Where a robot's neck hinges on its body, cables leave the hollow joint sideways and turn along the neck. This cover hides them, together with the plate that drives the neck. Positions are from the hinge axis: along the neck, upward, and out from the neck's middle plane.

- Plate: outer face 48 mm out, 84 mm high round the axis, ending 125 mm along. It has M4 threads at 105 along, 0 up, and at 52 along, 21 up. Six screw heads stand 6 mm above it round the axis.
- Cables run as far as 65 mm out, and up to 78 mm along, where they turn inward through a hole in the plate, centred 72 mm along.
- The body's opening ends 72 mm out.
- Fixed parts of the joint begin 33 mm out and inward.
- The neck's next cover starts 203 mm along, 126 mm wide and 74 mm high. A matching half closes the other side.
- It turns with the neck through 90°.
- Visible, white, on an ice rink; four a year.

The wall must fit between cables at 65 mm and the body's edge at 72 mm. I put the outer face at 68 mm with a 2.4 mm wall, which leaves 4 mm to the body.

The shape is a rounded swelling over the hinge, 92 mm high, that runs into the neck's oval and meets the next cover with a small gap. Its outer edge has a 12 mm radius. The cap ends at a flat seam 35 mm out, so it stays 2 mm clear of the joint's fixed parts.

Two bosses, 13 mm across, reach in to the plate. Each has a 3 mm floor for an M4 screw and an 8 mm hole for its head and key, so the cap comes off from outside when a cable needs attention.

Such a hollow shape at four a year is printed, in PETG for its toughness. It stands on the flat seam, which gives a clean joint, and the broad outer face needs support beneath it. It is then painted white.

CAD program (CadQuery, mm):

```python
"""Base cap, about the hinge axis: y along the neck, z up, and outward toward -x. The rows and seams count y from 52 mm before that axis."""

import math
import cadquery as cq

BASE_Y = 52
CHEEK_X = 36
CHEEK_T = 12
CLAMP_AT = 105
BOSS_FLOOR = 3
COVER_SEAT = CHEEK_X + CHEEK_T + BOSS_FLOOR
BASE_CAP_SCREWS = [(CLAMP_AT, 0), (52, 21)]  # y, z
CLEARANCE = 4.5  # ISO 273 medium, M4
WALL, SEAM = 2.4, 0.3  # printed covers; their lengths suit the printer
LOWER_ROWS = [(80, 64, 40), (255, 63, 37)]  # y, half width, half height, as folded
LOWER_SEAM = 255
BARREL_X = 68
BARREL_EDGE = 12
MOVING_SPLIT = -35


def polar(r, degrees):
    return r * math.cos(math.radians(degrees)), r * math.sin(math.radians(degrees))


def row_at(s):
    """The half width and half height at s on a smooth curve through the rows, level at the second."""
    (y0, *first), (y1, *last) = LOWER_ROWS
    t = min((s - y0) / (y1 - y0), 1)
    return [b + (a - b) * (1 + t) * (1 - t) ** 2 for a, b in zip(first, last)]


def oval(degrees, fullness):
    """A point of the unit oval: fullness 2 is a circle, 6 nearly a square."""
    c, s = polar(1, degrees)
    return polar((abs(c) ** fullness + abs(s) ** fullness) ** (-1 / fullness), degrees)


def lofted(rings, wall):
    """A smooth solid through rings of points, each square to y; with wall, the room inside it."""
    wires = []
    for k, points in enumerate(rings):
        before, after, moved = rings[max(k - 1, 0)], rings[min(k + 1, len(rings) - 1)], []
        for i, p in enumerate(points):
            along = points[(i + 1) % len(points)] - points[i - 1]
            inward, step = cq.Vector(-along.z, 0, along.x).normalized(), after[i] - before[i]
            moved.append(p + inward * (wall * math.hypot(1, step.dot(inward) / step.y)))
        curve = cq.Edge.makeSpline(moved, periodic=True, parameters=list(range(len(moved) + 1)))
        wires.append(cq.Wire.assembleEdges([curve]))
    return cq.Workplane(obj=cq.Solid.makeLoft(wires))


def base_link(start, wall=0.0):
    """The neck link's skin from start to its seam; with wall, the room inside, open at both ends."""
    y0, y1, rings = BASE_Y + start - bool(wall), LOWER_SEAM - SEAM / 2 + bool(wall), []
    for k in range(8):
        y = y0 + (y1 - y0) * k / 7
        half_w, half_h = row_at(y)
        rings.append([cq.Vector(half_w * u, y, half_h * v) for u, v in (oval(7.5 + 15 * step, 4.5) for step in range(24))])
    return lofted(rings, wall).translate((0, -BASE_Y, 0))


def barrel(wheels, wall=0.0):
    """The swelling of a cover over a joint, closed toward -x, with a rounded edge."""
    (y0, r0), (y1, r1) = wheels
    c, s = polar(1, math.degrees(math.acos((r0 - r1) / (y1 - y0))))
    r0, r1 = r0 - wall, r1 - wall
    return (
        cq.Workplane("YZ", origin=(wall - BARREL_X, 0, 0))
        .moveTo(y0 + r0 * c, -r0 * s)
        .lineTo(y1 + r1 * c, -r1 * s)
        .threePointArc((y1 + r1, 0), (y1 + r1 * c, r1 * s))
        .lineTo(y0 + r0 * c, r0 * s)
        .threePointArc((y0 - r0, 0), (y0 + r0 * c, -r0 * s))
        .close()
        .extrude(2 * BARREL_X)
        .faces("<X")
        .edges()
        .fillet(BARREL_EDGE - wall)
    )


def bore(d, depth, x):
    """Round rods at the screws, from x outward."""
    return cq.Workplane("YZ", origin=(x, 0, 0)).pushPoints(BASE_CAP_SCREWS).circle(d / 2).extrude(-depth)


wheels = [(0, 46), (56, 42)]  # y, r

# The room inside, less the bosses for the two screws
room = base_link(40, WALL).union(barrel(wheels, WALL)).cut(bore(13, 30, BOSS_FLOOR - COVER_SEAT))

# What lies outward of the split
outward = cq.Workplane("YZ", origin=(MOVING_SPLIT, 0, 0)).rect(600, 200).extrude(-50)

result = (
    base_link(40)
    .union(barrel(wheels))
    .cut(room)
    .intersect(outward)
    .cut(bore(CLEARANCE, BOSS_FLOOR, BOSS_FLOOR - COVER_SEAT))
    .cut(bore(8, 30, -COVER_SEAT))
)
```
